- Purpose: the right arm of a pair of loppers ends in this part. It turns on a fixed pivot and pushes a link that closes the blade.
- Positions in mm from the tool's centre line at the height of the blade's pivot, x right, y up, jaws shut.
- Fixed pivot (26.5, 11); link pin (27.5, -21.5). Both are 10.35 mm bolt shoulders.
- Arm axis: from (37, -79.5), down and outward at 9.4°. The tube's bore is 20.9 × 10.1 mm, half its depth free, and its mouth is 7 mm down the axis. Rivets of 4 mm at 18 and 37.5; 6.2 mm filler pegs at 58 and 76.
- Motion: 86° of opening.
- Load: 250 N across the arm, 654 mm down the axis.
- Used in rain and dirt.
- 40,000 needed each year.

This is a bending member with two loaded holes, so a flat blank of 5 mm C45, hardened, tempered and painted, is enough.

Bending peaks at the link pin, 59 mm above the start of the arm's axis: 250 × 0.713 = 178 N·m. The plate is 33 mm wide there, and less the 10.5 mm hole its section modulus is 878 mm³, which gives 203 MPa. The fixed pivot lies off the plate's middle, but at least 6 mm of steel remains around its hole, enough to blank cleanly at this thickness.

Below the shoulder the plate narrows to a 21 mm tang, 88 mm long. It is 0.1 mm wider than the tube's bore, so its edges press in and carry the moment. The stress there is 164,000 / 367.5 = 446 MPa, so the tang's root has a 10 mm radius. Both pivot holes are 10.5 mm, 0.15 mm over the bolts' shoulders: a loose running fit, which leaves room for paint and grease and needs no reaming.

The model, in OpenSCAD:

```openscad
// Drive lever.

$fn = 96;

PLATE = 5;
C = [26.5, 11];
D = [27.5, -21.5];
ARM_X = 37;  // where the arm leaves its plate, and its angle
ARM_Y = -79.5;
SPLAY = 9.4;
PLATE_WIDTH = 33;
LEVER_LENGTH = 105;
TANG_WIDTH = 21;
TANG_LENGTH = 88;
TANG_SLOPE = [-2.5, 1.5];  // where the shoulder starts and ends
TANG_R = 10;  // its root's radius
PEGS_AT = [58, 76];
PEG_HOLE = 6.5;
PIVOT_HOLE = 10.5;
RIVETS_AT = [18, 37.5];
RIVET_HOLE = 4.2;

// An outline from one half, and its mirror image across x = 0.
function mirrored(half) = concat(
    half,
    [for (i = [len(half) - 1 : -1 : 0]) [-half[i][0], half[i][1], half[i][2]]]
);

// Corners are [x, y, radius], with y pointing up the arm.
tang = mirrored([
    [-PLATE_WIDTH / 2, -TANG_SLOPE[0], PLATE / 2],
    [-TANG_WIDTH / 2, -TANG_SLOPE[1], TANG_R],
    [-TANG_WIDTH / 2, -TANG_LENGTH, PLATE / 2]
]);

LEVER = concat(tang, [
    [PLATE_WIDTH / 2, LEVER_LENGTH, 13],
    [-PLATE_WIDTH / 2, LEVER_LENGTH, 16]
]);

function xy(p) = [p[0], p[1]];
function unit(v) = v / norm(v);

// The arc that rounds corner b, between its neighbours a and c.
function corner_arc(a, b, c, r) =
    let (
        u = unit(a - b),
        v = unit(c - b),
        half = acos(u * v) / 2,
        centre = b + unit(u + v) * r / sin(half),
        start = b + u * r / tan(half) - centre,
        from = atan2(start[1], start[0]),
        sweep = sign(cross(v, u)) * (180 - 2 * half),
        steps = ceil($fn * abs(sweep) / 360)
    )
    [for (i = [0 : steps])
        centre + r * [cos(from + sweep * i / steps), sin(from + sweep * i / steps)]];

module rounded_polygon(corners) {
    n = len(corners);
    polygon([
        for (i = [0 : n - 1])
            each corner_arc(
                xy(corners[(i + n - 1) % n]),
                xy(corners[i]),
                xy(corners[(i + 1) % n]),
                corners[i][2]
            )
    ]);
}

// Places its children in the arm's frame.
module on_arm() {
    translate([ARM_X, ARM_Y]) rotate(SPLAY) children();
}

module rivet_holes() {
    for (down = RIVETS_AT) translate([0, -down]) circle(d = RIVET_HOLE);
}

module peg_holes() {
    for (down = PEGS_AT) translate([0, -down]) circle(d = PEG_HOLE);
}

linear_extrude(PLATE)
    difference() {
        on_arm() rounded_polygon(LEVER);

        for (at = [C, D]) translate(at) circle(d = PIVOT_HOLE);
        on_arm() {
            rivet_holes();
            peg_holes();
        }
    }
```
